A robot wrist ends in this flange, into which the hand or another tool slides.

From the wrist's centre, with z to the hand, x out of the palm and y along the last joint:
- Two side plates: inner faces at y ±24.75, 24 mm wide at z 43, countersunk M3 holes at x ±8, z 37.
- Hand's collar: a 37.94 mm spigot that reaches down to z 33.8; its 43 mm rim rests at z 43. It has four radial M2.5 threads at z 38.5, at 45° and every 90°, and two dowels at the back, 11.9 mm over both, from z 38.2 up, which set its position.
- Electrical socket: a 10 mm shank with a flat 4 mm from its centre toward +x; its body stands at z 33.5.
- Its 3 mm lead comes from below, at 145° from +x. The lead's plug must pass too, which takes an opening 12 mm long and 4 wide.

The flange swings 90° each way past the wrist's lugs, so come no nearer than 31.9 mm to the joint's axis. Load 3 kg, 12 N m at peak. Number: 1,000 yearly.

A tool must go on by sliding, in one position, with its plug meeting the socket. So the flange is a shallow cup, milled from 6061: 43 mm outside, with a 38 mm bore from z 33.5 to 43 that guides the spigot with 0.06 mm of play. A chamfer of 0.5 mm helps it in.

The rim has a notch at the back, 12 mm wide and 5 deep. The dowels enter it with 0.1 mm of play; in any other position they land on the rim. Four countersunk M2.5 holes in the 2.5 mm wall then hold the collar.

Two ears, 24 mm wide, reach out to the side plates at y ±24.75. Their M3 threads are about 7.5 mm long before they break into the bore. The underside is at z 32, just clear of the lugs, and the lead comes in through a 4 mm slot cut into it, off to the side where the lugs can't nip it. The socket's hole has the matching flat.

The model, in build123d:

```python
"""Tool flange."""

import math
from collections import namedtuple
from build123d import *

TOOL_FACE = 43
PITCH = {2: 0.4, 2.5: 0.45, 3: 0.5, 4: 0.7, 5: 0.8}
CLEARANCE = {2: 2.4, 2.5: 2.9, 3: 3.4, 4: 4.5, 5: 5.5}
SUNK_HEAD = 2.24  # ISO 10642: head diameter over thread diameter
PRESS_LEAD_IN = 0.5
SUB = Mode.SUBTRACT
VIEW = {"x": Plane.YZ, "y": Plane.XZ, "z": Plane.XY}
WAY = {"x": Vector(1, 0, 0), "y": Vector(0, 1, 0), "z": Vector(0, 0, 1)}


def rounded(points, radii):
    """A closed wire through flat points, each corner with its radius."""
    ends = []
    for k, (p, r) in enumerate(zip(points, radii)):
        a, b = (points[k - 1] - p).normalized(), (points[(k + 1) % len(points)] - p).normalized()
        half = math.radians(a.get_angle(b)) / 2
        ends.append((p + a * (r / math.tan(half)), p + (a + b).normalized() * (r / math.sin(half) - r), p + b * (r / math.tan(half))) if r else (p,))
    edges = []
    for here, there in zip(ends, ends[1:] + ends[:1]):
        if len(here) == 3:
            edges.append(Edge.make_three_point_arc(*here))
        if (there[0] - here[-1]).length > 1e-6:
            edges.append(Edge.make_line(here[-1], there[0]))
    return Wire(edges)


def outline(*points):
    """A face through points (u, v) or (u, v, corner radius)."""
    if sum(p[0] * q[1] - p[1] * q[0] for p, q in zip(points, points[1:] + points[:1])) < 0:
        points = points[::-1]
    return Face(rounded([Vector(*p[:2]) for p in points], [p[2] if len(p) > 2 else 0 for p in points]))


def rect(u0, u1, v0, v1, r=0):
    return outline((u0, v0, r), (u1, v0, r), (u1, v1, r), (u0, v1, r))


def disc(d, u=0, v=0):
    return Face(Wire.make_circle(d / 2)).moved(Pos(u, v))


def blended(sketch, r, inner=True):
    """The sketch with its inner corners rounded as an end mill leaves them; for a pocket, its outer ones."""
    face = sketch.face()
    share = lambda v: sum(face.is_inside(Vector(v) + Vector(0.2, 0).rotate(Axis.Z, a)) for a in range(5, 360, 10)) / 36
    return face.fillet_2d(r, [v for v in face.vertices() if (share(v) > 0.54 if inner else share(v) < 0.46)])


def circle_of(d, count, start=0, centre=(0, 0)):
    return [(centre[0] + d / 2 * math.cos(a), centre[1] + d / 2 * math.sin(a)) for a in (math.radians(start + k * 360 / count) for k in range(count))]


def prism(sketch, axis, start, end, mode=Mode.ADD):
    extrude((VIEW[axis] * sketch.face()).moved(Pos(WAY[axis] * start)), end - start, dir=WAY[axis], mode=mode)


def on(face, level, points):
    """Places on a face such as "+y" at that level, each looking out of it."""
    way = WAY[face[1]]
    return [Location(Plane(VIEW[face[1]].from_local_coords(p) + way * level, z_dir=way * (1 if face[0] == "+" else -1))) for p in points]


def around(radius, z, angles):
    """Places on a drum, each looking outward."""
    return [Rot(0, 0, a) * Pos(radius, 0, z) * Rot(0, 90, 0) for a in angles]


def holes(places, d, depth, kind="drilled", head=0, head_depth=0, blind=False):
    """Drilled, reamed or tapped holes; head without head_depth is a countersink."""
    mouth = [(head / 2, 1), (head / 2, -head_depth), (d / 2, -(head_depth or (head - d) / 2))] if head else [(d / 2, 0.01)]
    core = (d - PITCH[d]) / 2 if kind == "tapped" else d / 2
    foot = [(core, -depth), (core, -depth - 2 * PITCH[d])] if kind == "tapped" and blind else []
    section = [(0, mouth[0][1]), *mouth, (d / 2, -depth), *foot]
    drill = Solid.revolve(Plane.XZ * outline(*section, (0, section[-1][1] - core * (0.6 if kind == "reamed" else 0.36) * blind)), 360, Axis.Z)
    add([p * drill for p in places], mode=SUB)


def tapped(places, size, depth, blind=True):
    holes(places, size, depth, "tapped", blind=blind)


def sunk(places, size, depth):
    holes(places, CLEARANCE[size], depth, head=round(SUNK_HEAD * size, 2))


def lead_in(places, d, size=PRESS_LEAD_IN, spigot=False):
    """A chamfer on the mouth of a milled bore, or on the end of a spigot."""
    r, wall = d / 2, -size if spigot else size
    ring = Solid.revolve(Plane.XZ * outline((r + 2 * wall, size), (r - wall, size), (r - wall, -2 * size)), 360, Axis.Z)
    add([p * ring for p in places], mode=SUB)


def keyed(d, flat, corner=1.6):
    """A round outline with one flat, so far toward +x."""
    return blended(disc(d) & rect(-d, flat, -d, d), corner, False)


DOWEL_ANGLE = 30  # a spring pin's slot lies in the line of the load: it is stiff that way, and gives by the few hundredths that the holes' spacing differs from piece to piece
NIP = 0.1  # each ring of the output bearing stands this far proud of its seat, so that the screws clamp it
CARRIER_BOSS = 2.5
OUTPUT_BEARING_W, BULKHEAD, SHIELD_T, PAD_T, BOARD_T = 5, 4, 3.2, 0.3, 1
LEDGE = 0.8
WAVE_WASHER = (12.4, 14.6, 0.15, 0.5)  # bore, outside, sheet, fitted height; it stands 1 high when free, and preloads both rotor bearings
PLUG_W = 12


class Drive(namedtuple("Drive", "frame name od seat hub stand stator air rotor coil room mount out out_screw hub_screw rear_seat rear rear_screw gearing gears stack torque peak")):
    """Outer diameter, bore for bearing and ring gear, hub diameter, the hub's stand above the housing;
    stator's outer and inner diameter, rotor's bore, end winding, room behind the board; mounting circle, output circle and its screw, the hub's own screw;
    rear bore, circle and screw; the gear set and its length; stack length, motor torque, and its peak at the driver's current limit of 8 A or less, in N m."""

    gear_start = property(lambda s: s.stand + OUTPUT_BEARING_W)
    gear_end = property(lambda s: s.gear_start + s.gears)
    wall_end = property(lambda s: s.gear_end + BULKHEAD)
    nose = property(lambda s: s.gear_end + LEDGE + WAVE_WASHER[3])
    stack_start = property(lambda s: s.wall_end + 0.5 + s.coil)
    stack_end = property(lambda s: s.stack_start + s.stack)
    shield = property(lambda s: s.stack_end + s.coil + 0.5)
    tail = property(lambda s: s.shield - 0.2)
    board = property(lambda s: s.shield + SHIELD_T + PAD_T)
    length = property(lambda s: s.board + BOARD_T + s.room)
    lip = property(lambda s: s.seat - 4)
    plate = property(lambda s: s.od + 2)
    hub_end = property(lambda s: s.gear_start - CARRIER_BOSS - NIP)
    dowel = property(lambda s: 2 * s.out_screw + 6)
    hub_screws = property(lambda s: circle_of(s.out, 2, 90) + circle_of(s.out, 2, 150))
    rod = property(lambda s: 2 * round((s.shield - s.gear_start + 1.4) / 2))

    def mount_holes(self, z):
        return on("+z", z, circle_of(self.mount, 6))

    def output_holes(self, z):
        return on("+z", z, circle_of(self.out, 6))

    def dowel_holes(self, z, face="+z"):
        return on(face, z, circle_of(self.out, 2, DOWEL_ANGLE))

    def reaction_holes(self, z):
        return on("+z", z, circle_of(self.mount, 3, DOWEL_ANGLE))

    def rear_holes(self, behind):
        return on("-z", -self.length - behind, circle_of(self.rear, 4, 45))

    def shield_holes(self):
        return around(self.od / 2, -self.board + 0.8, (0, 90, 270))


SMALL_FRAME = (45, 36, 25, 3, 38, 24, 17, 3, 3.5, 40.5, 19, 3, 2.5, 38.6, 41.8, 2)
SMALL = Drive("Small", "Small", *SMALL_FRAME, "Small", 9.5, 9, 0.16, 0.26)  # the last joint's drive: its length sets how far apart the side plates stand
CAP_LENGTH = 3.5
WRIST_HALF = (SMALL.length + CAP_LENGTH + 0.5) / 2
TOOL_EAR = 12
TOOL_SCREWS = [(-8, 37), (8, 37)]
FLANGE_D, FLANGE_BORE, FLANGE_BOTTOM, FLANGE_FLOOR = 43, 38, 32, 33.5
TOOL_SOCKET_D = 10
TOOL_FLAT = 1
LEAD_GROOVE = 145  # at this angle the tool lead lies in the flange's underside, where the wrist's lugs can't nip it
FLANGE_NOTCH = (12, 5)  # width and depth, in the rim at the back
COLLAR_SCREWS = around(FLANGE_D / 2, 38.5, (45, 135, 225, 315))

with BuildPart() as part:
    prism(blended(disc(FLANGE_D) + rect(-TOOL_EAR, TOOL_EAR, -WRIST_HALF, WRIST_HALF, 0.5), 3.2), "z", FLANGE_BOTTOM, TOOL_FACE)
    prism(disc(FLANGE_BORE), "z", FLANGE_FLOOR, TOOL_FACE, SUB)
    prism(keyed(TOOL_SOCKET_D, TOOL_SOCKET_D / 2 - TOOL_FLAT), "z", FLANGE_BOTTOM, TOOL_FACE, SUB)
    prism(rect(-FLANGE_D, 0, -FLANGE_NOTCH[0] / 2, FLANGE_NOTCH[0] / 2), "z", TOOL_FACE - FLANGE_NOTCH[1], TOOL_FACE, SUB)
    prism(Rot(0, 0, LEAD_GROOVE) * rect(FLANGE_BORE / 2 - PLUG_W, FLANGE_D, -2, 2, 1.9), "z", FLANGE_BOTTOM, FLANGE_FLOOR + 0.5, SUB)
    lead_in(on("+z", TOOL_FACE, [(0, 0)]), FLANGE_BORE)
    tapped(on("+y", WRIST_HALF, TOOL_SCREWS) + on("-y", -WRIST_HALF, TOOL_SCREWS), 3, 8.5, blind=False)
    sunk(COLLAR_SCREWS, 2.5, 2.7)

result = part.part
```
